- This part stores the sample between two ports of an injection valve until the pump flushes it out at 1,240 bar.
- Samples are up to 20 µl and should fill no more than half of it.
- Datum: the valve's axis, which points forward, and its sealing face. Angles run anticlockwise from the right, seen from the front.
- The two ports lie at 150° and 330°. Their axes start 1.5 mm from the valve's axis and lean outward by 25°.
- They are 10-32 coned ports for 1.59 mm tube. The tube must butt on a floor 4.5 mm along the port's axis. The nuts end at 27.5 mm.
- Other tubes leave at 30°, 210° and 270°, with the same lean.
- A needle guide comes down to 27 mm above the valve's axis.
- It is fitted with the valve in place, through slackened nuts.
- It carries water, ethanol, methanol and acetonitrile.
- 150 a year.

Volume and pressure fix the tube; the two leaning ports fix its path.

- **Tube:** stainless steel 316, 1.6 mm outside and 0.5 mm inside. About 240 mm of it holds 240 x 0.196 = 47 µl, so 20 µl fills less than half.
- **Pressure:** outside the tightest bend the wall thins from 0.55 to about 0.47 mm. With 205 MPa yield strength it yields right through at 1.155 x 205 x ln(0.72 / 0.25) = 250 MPa, twice the 124 MPa applied.
- **Ends:** straight for 23.7 mm, so the bend begins just beyond the nut. The bend's radius is 5 mm, about three tube diameters.
- **Ring:** one turn, 48 mm across, with 22 mm bends. To enter the nuts, the ends must be spread by 2 x (27.5 - 4.5) x sin 25° = 19 mm. The tube springs back from only about 9 mm before it yields, so it takes a slight set. A few newtons bend it, and the nuts guide the ends back as they are pushed in; hold each end on its floor while its nut is tightened.
- **Position:** the ring stands in the plane of its two ports, between the other tubes, and stays below the needle guide. Where its legs pass, they are offset and clear each other by 1.3 mm.

CAD program (build123d, mm):

```python
"""Sample loop. The origin is on the valve's axis, 30 mm behind the sealing face; z points forward."""

from math import cos, radians, sin, tan
from build123d import *

CUT = Mode.SUBTRACT
SEAL_Z = 30
PORT_R = 1.5
PORT_TILT = 25
PORT_ANGLES = (150, 330, 30, 210, 270)
PORT_FLOOR = 4.5
LOOP_D, LOOP_BORE, LOOP_R, LOOP_BEND, LOOP_RISE = 1.6, 0.5, 24, 5, 3.5


def polar(r, angle, z):
    return Vector(r * cos(radians(angle)), r * sin(radians(angle)), z)


def seat(at, z_dir, x_dir=None):
    return Location(Plane(at, x_dir=x_dir, z_dir=z_dir))


PORT_SEATS = [seat(polar(PORT_R, a, SEAL_Z), polar(tan(radians(PORT_TILT)), a, 1), polar(1, a + 90, 0)) for a in PORT_ANGLES]


def loop_corners():
    """The corners of the loop's centre line and their bend radii: out of one port, once round, into the opposite one."""
    start, corner = ((PORT_SEATS[0] * Pos(0, 0, s)).position for s in (PORT_FLOOR, 36))
    ring = [polar(-LOOP_R, PORT_ANGLES[0], corner.Z + ahead) + polar(rise, PORT_ANGLES[0] + 90, 0) for ahead, rise in ((0, LOOP_RISE), (2 * LOOP_R, LOOP_RISE / 3))]
    half = [start, corner, *ring]
    return half + [p.rotate(Axis.Z, 180) for p in reversed(half)], [LOOP_BEND, *[LOOP_R - 2] * 4, LOOP_BEND]


corners, radii = loop_corners()
with BuildPart() as part:
    with BuildLine() as path:
        at = corners[0]
        for before, corner, after, radius in zip(corners, corners[1:], corners[2:], radii):
            into, out = (corner - before).normalized(), (after - corner).normalized()
            back = radius * tan(radians(into.get_angle(out) / 2))
            Line(at, corner - into * back)
            at = corner + out * back
            TangentArc(corner - into * back, at, tangent=into)
        Line(at, corners[-1])
    with BuildSketch(Plane(corners[0], z_dir=corners[1] - corners[0])):
        Circle(LOOP_D / 2)
        Circle(LOOP_BORE / 2, mode=CUT)
    sweep(path=path.wire())

result = part.part
```
